A 43-inch display module hangs upright on a glass pane, inside a slim rectangular frame. Design the frame's long front member. Heights are from the glass; lengths are from the member's middle.

- The finished frame is 966 × 556 mm outside. Its two short sides meet this one at the corners.
- Module: 949 × 541 mm, 6.2 kg, with its front face 8.5 mm high. Tape 0.5 mm thick joins it to the frame, and its picture is 941 × 529 mm.
- Six steel ties stand out of the glass at ±83, ±310 and ±468 mm. Their faces are 2.5 mm inside the frame's outer edge, each with an M3 thread 5.25 mm high, pointing outward.
- Passers-by brush against this edge, so nothing may stick out.
- The frame must come off and go back without scratching the glass.
- 600 a year.

The member needs a side wall for the ties and a lip over the module's edge, the same along its whole length. That is an L-section, so I extrude it in 6063-T6, which gives a clean visible face and welds at the corners. At 600 a year the die is worth having.

The side wall is 2.5 mm thick, so its inner face lies flat on the ties. The lip is 13 mm wide and 1.5 mm thick; its underside, 9 mm high, meets the tape. The section starts 0.5 mm above the glass, so the coated edge doesn't rub, and a 1 mm bevel inside leads the frame over the ties.

The outer corner, where side wall and lip meet, has a 1 mm radius, because passers-by brush against it and a sharp edge could scratch them. The radius ends 0.9 mm above the countersinks. The frame's other three sides need the same radius, so that the edges meet at the mitres; I ask it of their designer. The mitres leave the frame's corner tips sharp, so these are rounded to match after welding, before the coat.

The bar is cut to 966 mm with 45 degree mitres. Six countersunk M3 holes face the ties. Their heads are about 1.9 mm deep, so they sink flush into the 2.5 mm wall. The frame is powder coated after welding.

CAD program (FreeCAD, mm):

```python
"""Front bezel."""

import FreeCAD as App
import Part
from FreeCAD import Vector

CLEAR = {3: 3.4, 4: 4.5, 5: 5.5, 6: 6.6, 8: 9}  # ISO 273 medium
SUNK_HEAD = {3: 6.72, 4: 8.96}  # ISO 10642
SCREEN_H = 966
BEZEL_W, BEZEL_H = 13, 10.5
FRONT_SCREWS = [s * z for z in (83, 310, 468) for s in (1, -1)]  # from the middle of the front bezel
BEZEL_LEG, BEZEL_LIP, BEZEL_LIFT, BEZEL_LEAD_IN = 2.5, 1.5, 0.5, 1
BEZEL_R = 1  # outer corner, which passers-by brush against; the frame's tips are rounded to match after welding
LIP_Z = BEZEL_H - BEZEL_LIP
BEZEL_SECTION = [(0, BEZEL_LIFT), (BEZEL_LEG - BEZEL_LEAD_IN, BEZEL_LIFT), (BEZEL_LEG, BEZEL_LIFT + BEZEL_LEAD_IN), (BEZEL_LEG, LIP_Z), (BEZEL_W, LIP_Z), (BEZEL_W, BEZEL_H), (0, BEZEL_H)]


def prism(points, direction):
    return Part.Face(Part.makePolygon(points + points[:1])).extrude(direction)


def mitred(length, screws=()):
    bar = prism([Vector(-length / 2, y, z) for y, z in BEZEL_SECTION], Vector(length, 0, 0))
    corner = Vector(0, 0, BEZEL_H)
    bar = bar.makeFillet(BEZEL_R, [e for e in bar.Edges if e.CenterOfMass.isEqual(corner, 1e-4)])

    mitres = [
        Vector(-length / 2, 0, 0),
        Vector(length / 2, 0, 0),
        Vector(length / 2 - BEZEL_W, BEZEL_W, 0),
        Vector(BEZEL_W - length / 2, BEZEL_W, 0),
    ]
    bar = bar.common(prism(mitres, Vector(0, 0, BEZEL_H)))

    hole_r, head_r = CLEAR[3] / 2, SUNK_HEAD[3] / 2
    inward = Vector(0, 1, 0)
    for x in screws:
        pos = Vector(x, 0, BEZEL_H / 2)
        bar = bar.cut(Part.makeCylinder(hole_r, BEZEL_LEG, pos, inward))
        bar = bar.cut(Part.makeCone(head_r, hole_r, head_r - hole_r, pos, inward))
    return bar


result = mitred(SCREEN_H, FRONT_SCREWS)
Part.show(result)
```
